On the deck of a robot's turret, the leads that rise through the middle need a low guard beside them. The guard's wall is a curved sheet, 1.9 thick and 94 high, with an outside radius of 132 about the turret's axis, from 45° to 150°. You design the foot that joins this wall to the deck.

The deck offers three faced bosses, 24 across, all level, with M6 threads at radius 107 and at 64°, 101° and 138°. Socket-head screws are used and must stay reachable with the wall in place. The wall is fixed to the foot for good. Nothing loads it but leads that lean on it and the odd knock. It is indoors and dusty, and 200 are needed a year.

A flat ring segment does this job, laser-cut from 3 mm mild steel, which welds readily to the wall. It spans the same 45° to 150° as the wall, so the two ends finish flush.

The outer edge is at 136 mm radius. That leaves 4 mm outside the wall as a ledge for a fillet weld. The inner edge is at 94 mm, nearly 10 mm inside the screw holes.

The screw heads reach out to 112 mm and the wall's inner face is at 130, so a key has 18 mm of room. Holes of 6.6 mm take up the small distortion from welding. Foot and wall are painted together after welding, which also covers the seam.

The part in build123d (millimetres):

```python
"""Guard foot."""

import math
from collections import namedtuple
from build123d import *

CENTRE = (0, 0)
CLEAR = {3: 3.4, 4: 4.5, 5: 5.5, 6: 6.6, 8: 9, 10: 11, 12: 13.5, 16: 17.5}
SHEET = 3.04


def polar(r, angle, about=CENTRE):
    return about[0] + r * math.cos(math.radians(angle)), about[1] + r * math.sin(math.radians(angle))


def circle_of(d, angles, about=CENTRE):
    """Places on a bolt circle: at the angles listed, or so many evenly spaced, straddling the axes."""
    if isinstance(angles, int):
        angles = [(k + 0.5) * 360 / angles for k in range(angles)]
    return [polar(d / 2, a, about) for a in angles]


GUARD_R = 132
GUARD_FROM = 45
GUARD_TO = 150
GUARD_HOLES = circle_of(2 * GUARD_R - 50, (64, 101, 138))
ADD = Mode.ADD
CUT = Mode.SUBTRACT


def spot(axis, at, level):
    return Vector({"X": (level, *at), "Y": (at[0], level, at[1]), "Z": (*at, level)}[axis[-1]])


def sign(way):
    return -1 if way[0] == "-" else 1


def toward(way):
    return spot(way, CENTRE, sign(way))


def sector(r0, r1, a0, a1, about=CENTRE):
    inner, outer = ([polar(r, a, about) for a in (a0, (a0 + a1) / 2, a1)] for r in (r0, r1))
    return [tuple(outer), (outer[2], inner[2]), tuple(inner[::-1]), (inner[0], outer[0])]


def sketch_of(runs, place):
    return Face(Wire([(Edge.make_line if len(run) == 2 else Edge.make_three_point_arc)(*map(place, run)) for run in runs]))


def prism(axis, runs, start, end, edge=0):
    """An outline drawn out along an axis, the edge at its end rounded."""
    solid = Solid.extrude(sketch_of(runs, lambda p: spot(axis, p, start)), spot(axis, CENTRE, end - start))
    return solid.fillet(edge, [e for e in solid.edges() if abs(e.center().dot(toward(axis)) - end) < 1e-4]) if edge else solid


def pad(axis, runs, start, end, edge=0, mode=ADD):
    add(prism(axis, runs, start, end, edge), mode=mode)


Flat = namedtuple("Flat", "thickness outline holes openings", defaults=((),))


def sized(places, d):
    return [(at, d) for at in places]


GUARD_FOOT = Flat(SHEET, sector(GUARD_R - 38, GUARD_R + 4, GUARD_FROM, GUARD_TO), sized(GUARD_HOLES, CLEAR[6]))
flat = GUARD_FOOT

with BuildPart() as piece:
    pad("Z", flat.outline, 0, flat.thickness)
    for opening in flat.openings:
        pad("Z", opening, 0, flat.thickness, mode=CUT)
    for at, d in flat.holes:
        with Locations(at):
            Hole(d / 2)

result = piece.part
```
